A quartz window in the floor of a vacuum chamber must never touch the metal round and below it. This liner keeps them apart. Heights run down from the window's upper face.

- Window: 164 mm across, 12 mm thick, 0.56 kg, its edges bevelled. It is pushed into the liner from above.
- A rubber ring, 164 mm inside with 1.5 mm cord, centres the window at 6 mm height. It must be squeezed about 20% and must not roll ahead of the window.
- Metal recess, of aluminium: 169 mm across.
- Metal clamp plate below: its face lies 13 mm down, with a raised land 154 mm across and 0.5 mm high.
- The chamber's seal also pushes the window down when there is no vacuum.
- Lamps of 3000 W shine through the window from below.

Make 24 sets a year, one liner in each.

PTFE is soft against quartz and bears heat well, so the liner is turned from PTFE tube and parted off.

Its outside is 169 mm, so that the recess backs it and keeps the room for the cord. The upper bore is 166.4 mm and leaves 1.2 mm for the 1.5 mm cord, which gives the 20% squeeze.

At 6.75 mm the bore steps in by 0.9 mm. The centring ring lies on this step, so the window can't drive it downwards. Below the step 0.3 mm of play remains round the quartz. The mouth opens at 15° over 1.6 mm and ends in an R2 blend, which eases the ring in.

At the bottom a lip 1 mm thick reaches in to 156 mm. It carries the window's 5.5 N and the push of the seal, and holds the quartz 0.5 mm above the clamp's land. The lip also clears that land by 1 mm at its side.

After parting off, the liner is slit through at one place, 6 mm wide, because of the lamps' heat. PTFE grows about 0.1 mm per metre and kelvin more than the aluminium recess, and the slit leaves room for 110 K. A closed liner of 168.8 mm, 0.1 mm clear of the recess all round when cold, fills it after 12 K of warming. At 60 K it is 0.8 mm too big across and takes a set. Cold again, it can be that much too small: the cord then has 0.8 mm of room, a 47% squeeze, and the quartz has no play. With the window and its ring inside, the slit liner is squeezed by hand to 169 mm as it goes into the recess, and the slit stays 6 mm open. There the quartz stands 2.5 mm from the metal.

The model, in CadQuery:

```python
"""Window liner, drawn upside down: z is the height below the window's upper face, so the lip comes out on top."""

from math import radians, tan
import cadquery as cq

WINDOW_D = 164
WINDOW_T = 12
WINDOW_RECESS = 169
WINDOW_ROOM = 1.2
LINER_LIP = 1
LINER_SLIT = 6  # lets the PTFE grow in the aluminium recess, which backs it all round
HOUSE_BORE = 78
EDGE_RING, EDGE_RING_Z, EDGE_RING_STEP = (WINDOW_D, 1.5), WINDOW_T / 2, 0.9  # the ring lies on a step in the liner, and so can't roll ahead of the window
LEAD_IN, LEAD_IN_ANGLE, LEAD_IN_BLEND = 1.6, 15, 2  # ISO 3601-2, on window and liner, for that ring
LEAD_IN_DROP = LEAD_IN * tan(radians(LEAD_IN_ANGLE))


def make_window_liner():
    inside, outside, top = WINDOW_D / 2 + WINDOW_ROOM, WINDOW_RECESS / 2, WINDOW_T + LINER_LIP
    neck, step = inside - EDGE_RING_STEP, EDGE_RING_Z + EDGE_RING[1] / 2
    profile = [(inside + LEAD_IN_DROP, 0), (outside, 0), (outside, top), (HOUSE_BORE, top), (HOUSE_BORE, WINDOW_T),
               (neck, WINDOW_T), (neck, step), (inside, step), (inside, LEAD_IN)]
    section = (
        cq.Sketch()
        .polygon(profile + profile[:1])
        .vertices(cq.selectors.NearestToPointSelector((inside, LEAD_IN, 0)))
        .fillet(LEAD_IN_BLEND)
        .reset()
    )
    liner = cq.Workplane("XZ").placeSketch(section).revolve(360, (0, 0, 0), (0, 1, 0))
    slit = cq.Workplane("XY").box(WINDOW_RECESS, LINER_SLIT, 3 * top, centered=(False, True, True))  # through one side only
    return liner.cut(slit)


result = make_window_liner()
```
